The vertical slide of a spraying machine needs a link between its guide and a bearing housing. Heights are from the housing's underside. The guide has two blocks on one rail, centred at 28 and 92 mm, each with four M4 threads 5 mm deep on a 26 mm square. The housing has a flat back, 84 mm wide and 120 mm high, with M5 screws 35.5 mm either side of the middle at 12 and 108 mm. A separate plate lies on top of the housing and overhangs this part; it must bear on the housing alone. Hard stops throw 190 N square to the housing's back, 340 mm below the underside. One goes into each of 60 machines a year.

The two bolt patterns don't coincide, so an intermediate plate takes both. It is milled from aluminium 6061, 84 mm wide and 12 mm thick.

The housing lies flat over the block screws, so their heads must disappear. Counterbores 4.4 mm deep leave 7.6 mm of metal, and an M4 × 12 screw then enters the block by 4.4 of its 5 mm. The M5 holes outside them are tapped through the plate.

A hard stop gives 190 × 400 N mm, or 76 N m, about the plate's middle. Over blocks 64 mm apart that is 1.19 kN each. The lower one also bears half of the 190 N, which makes 1.28 kN, about 320 N a screw. The height is 119 mm, which leaves 1 mm under the overhanging plate.

CAD program (build123d, mm):

```python
"""Z saddle."""

from build123d import *

UP = (0, 0, 1)
RIGHT = (1, 0, 0)
LOW = (Align.CENTER, Align.CENTER, Align.MIN)
BOTH = (-1, 1)
CORNERS = [(-1, -1), (1, -1), (1, 1), (-1, 1)]
CLEAR = {3: 3.4, 4: 4.5, 5: 5.5, 6: 6.6, 8: 9, 16: 17.5}
COUNTERBORE = {4: (8, 4.4), 5: (10, 5.4), 6: (11, 6.4), 8: (15, 8.6)}
RAIL_15 = dict(w=15, h=15, screw=4, hole=4.5, head=7.5, sink=5.3, top=28, gap=4.3, block_w=34, block_l=61, steel_l=39, pitch=(26, 26), deep=5)
RAIL_20 = dict(w=20, h=17.5, screw=5, hole=6, head=9.5, sink=8.5, top=30, gap=4.6, block_w=44, block_l=77, steel_l=50, pitch=(36, 32), deep=6)
REBATE = 1
SADDLE_T = 12
Y_BEAM = 50
Y_BEAM_X = 139
Y_RAIL_X = Y_BEAM_X - Y_BEAM / 2 + REBATE
Z_PLATE_T = 12
Z_PLATE_BACK = Y_RAIL_X - RAIL_20["top"]
Z_PLATE_X = Z_PLATE_BACK - Z_PLATE_T
SWIVEL_H = 120
SWIVEL_FLANGE_W = 84
Z_BLOCKS = (28, 92)
Z_SADDLE_BACK = Z_PLATE_X - RAIL_15["top"]
SWIVEL_BACK = Z_SADDLE_BACK - SADDLE_T
SWIVEL_BOLTS = [(s * 35.5, z) for s in BOTH for z in (12, SWIVEL_H - 12)]


def at(point, way=UP):
    return Plane(point, z_dir=way).location


def square(pitch, middle=(0, 0)):
    """The corners of a square or rectangle of holes."""
    a, b = pitch if isinstance(pitch, tuple) else (pitch, pitch)
    return [(middle[0] + sx * a / 2, middle[1] + sy * b / 2) for sx, sy in CORNERS]


def on_x(x, points):
    return [(x, y, z) for y, z in points]


def span(size, middle=0):
    return middle - size / 2, middle + size / 2


def block(xs, ys, zs, mode=Mode.ADD):
    with Locations((xs[0], ys[0], zs[0])):
        Box(xs[1] - xs[0], ys[1] - ys[0], zs[1] - zs[0], align=Align.MIN, mode=mode)


def boss(points, way, d, length, mode=Mode.ADD):
    with Locations(*[at(p, way) for p in points]):
        Cylinder(d / 2, length, align=LOW, mode=mode)


def drill(points, way, d, depth):
    boss(points, way, d, depth, Mode.SUBTRACT)


def counterbore(points, way, m, depth, sunk=None):
    drill(points, way, CLEAR[m], depth)
    drill(points, way, COUNTERBORE[m][0], sunk or COUNTERBORE[m][1])


Z_BLOCK_SCREWS = [p for z in Z_BLOCKS for p in square(RAIL_15["pitch"], (0, z))]

with BuildPart() as part:
    block((SWIVEL_BACK, Z_SADDLE_BACK), span(SWIVEL_FLANGE_W), (0, SWIVEL_H - 1))
    fillet(part.edges().filter_by(Axis.X), 3)
    counterbore(on_x(SWIVEL_BACK, Z_BLOCK_SCREWS), RIGHT, 4, SADDLE_T)
    drill(on_x(SWIVEL_BACK, SWIVEL_BOLTS), RIGHT, 5, SADDLE_T)

result = part.part
```
